- Seats a rigging mast and two sideways struts on top of a crane boom.
- Datum: the boom's centre plane, at the struts' axis.
- Boom: 50 mm wide, with a rounded back whose flat sides begin 20 mm below the top. It has 10.5 mm upright holes at the datum and 80 mm behind it.
- Mast: its 36 mm foot stands over the rear hole and presses down with up to 1.5 kN.
- Struts: 28 mm tubes, one each side, square to the boom, with their axis 12 mm below its top. Each is pushed inward with up to 1.3 kN, and must come out for transport.
- Must not turn on the boom.
- Outdoor use.
- 150 a year.

Mast and struts are only 80 mm apart, so one aluminium block, milled and anodised, can serve both and keep them square to each other.

A 50.8 mm slot from below straddles the boom. Its skirts reach 30 mm down, so they lie against the last 10 mm on the boom's flat sides and stop the block turning. The 6 mm roof rests on the boom's back and passes the mast's load straight into it. Two M10 bolts go through the roof and the boom.

At the struts the block widens to 110 mm. Each strut gets a blind socket of 28.3 mm, 27 mm deep, about one tube diameter, so it is held square and pushes against a floor. A cross screw, clear on one side and tapped M6 on the other, keeps it in and comes out for packing. Behind the struts the block narrows to 66 mm, enough for the mast's foot. Its upright corners have 6.5 mm radii for the cutter.

CAD program (CadQuery, mm):

```python
"""Saddle."""

import cadquery as cq

SIDES = (-1, 1)
TUBE_PLAY, BAR_PLAY = 0.3, 0.4  # room for the tolerance of drawn tube, and of an extrusion
CLEAR = {5: 5.5, 6: 6.6, 8: 9, 10: 10.5, 12: 13}
INSIDE_R = 6.5  # inside corners of milled outlines
BOOM_W = 50
POST_AT = 260
SPREADER_AT = 340
SPAR_D = 28
SADDLE_ROOF, SADDLE_H, SADDLE_W, SADDLE_L, SADDLE_STEM_W, SADDLE_STEM_L = 6, 36, 110, 50, 66, 100
SPREADER_ROOT = 28
SPREADER_SCREW = 44

SADDLE_SLOT = BOOM_W + 2 * BAR_PLAY
SCREW_DEPTH = (SADDLE_L - SPAR_D) / 2 + 1

body = (
    cq.Workplane("XY")
    .box(SADDLE_L, SADDLE_W, SADDLE_H)
    .union(cq.Workplane("XY").box(SADDLE_STEM_L, SADDLE_STEM_W, SADDLE_H, centered=(False, True, True)))
    .edges("|Z")
    .fillet(INSIDE_R)
)

slot = (
    cq.Workplane("XY", origin=(0, 0, SADDLE_H / 2 - SADDLE_ROOF))
    .rect(2 * SADDLE_STEM_L, SADDLE_SLOT)
    .extrude(-SADDLE_H)
)

bolts = (
    cq.Workplane("XY", origin=(0, 0, SADDLE_H / 2 - SADDLE_ROOF))
    .pushPoints([(0, 0), (SPREADER_AT - POST_AT, 0)])
    .circle(CLEAR[10] / 2)
    .extrude(SADDLE_ROOF)
)

socket = (
    cq.Workplane("XZ", origin=(0, -SPREADER_ROOT, 0))
    .circle((SPAR_D + TUBE_PLAY) / 2)
    .extrude(SADDLE_W / 2 - SPREADER_ROOT)
)

body = body.cut(slot).cut(bolts).cut(socket).cut(socket.mirror("XZ"))

# clearance holes on one end, tapped holes on the other
for end, d in ((-1, CLEAR[6]), (1, 6)):
    screws = (
        cq.Workplane("YZ", origin=(end * SADDLE_L / 2, 0, 0))
        .pushPoints([(side * SPREADER_SCREW, 0) for side in SIDES])
        .circle(d / 2)
        .extrude(-end * SCREW_DEPTH)
    )
    body = body.cut(screws)

result = body
```
